Six of these spacers set the distance between the two plates of a small drone frame, 12,000 a year. Each stands inside a moulded plastic post, in a hexagonal sleeve 3.7 mm across flats at its narrowest. An M2 screw enters from each end, reaching up to 5 mm in, and the spacer must not turn as the screws are driven.

The posts are nominally 27 mm long but may vary by 0.25 mm each way from lot to lot. The plates must squeeze each post by 0.1 mm and then close firmly on the spacer.

The sleeve calls for hexagon bar, so the standoff is cut from 3.5 mm bar in aluminium 6061-T6, which keeps it light. Its corners reach 2.02 mm from the axis and the sleeve's flats only 1.85 mm, so it locks after a small turn.

Nominal length is 26.9 mm, the post less the 0.1 mm squeeze. The posts vary by more than that, so the lathe's back stop is set for each measured lot, and the length is held within 0.02 mm.

Both ends are tapped M2, 6.5 mm deep, more than the 5 mm the screws reach. The drill goes to 8.5 mm to give the tap room, which leaves 9.9 mm of solid bar in the middle.

Only the corners are chamfered, at 30°. That eases the bar into its sleeve and keeps the full 3.5 mm round face for the plates to close on.

The model, in CadQuery:

```python
"""Standoff."""

from math import cos, pi, radians, tan
import cadquery as cq

BAY_H = 27
M2 = 2
M2_PITCH = 0.4
STANDOFF_AF, STANDOFF_CHAMFER = 3.5, 30  # hexagon bar; only its corners are chamfered, at this angle
NIP = 0.1  # the plates squeeze the moulded posts by this much before they close on the standoffs
STANDOFF_L = BAY_H - NIP
TAP_DEPTH, DRILL_DEPTH, DRILL_POINT = 6.5, 8.5, 118


def hexagon_standoff(length):
    drill_r, flat = (M2 - M2_PITCH) / 2, STANDOFF_AF / 2
    bevel = flat * tan(radians(STANDOFF_CHAMFER))
    standoff = cq.Workplane("XY").polygon(6, STANDOFF_AF / cos(pi / 6)).extrude(length)
    hole = [
        (0, 0),
        (M2 / 2, 0),
        (M2 / 2, TAP_DEPTH),
        (drill_r, TAP_DEPTH),
        (drill_r, DRILL_DEPTH - drill_r / tan(radians(DRILL_POINT / 2))),
        (0, DRILL_DEPTH),
    ]
    corners = [(flat, 0), (2 * flat, 0), (2 * flat, bevel)]
    for end in (cq.Plane.named("XZ"), cq.Plane((0, 0, length), (1, 0, 0), (0, 1, 0))):
        for profile in (hole, corners):
            standoff = standoff.cut(
                cq.Workplane(end).polyline(profile).close().revolve(360, (0, 0, 0), (0, 1, 0))
            )
    return standoff


result = hexagon_standoff(STANDOFF_L)
```
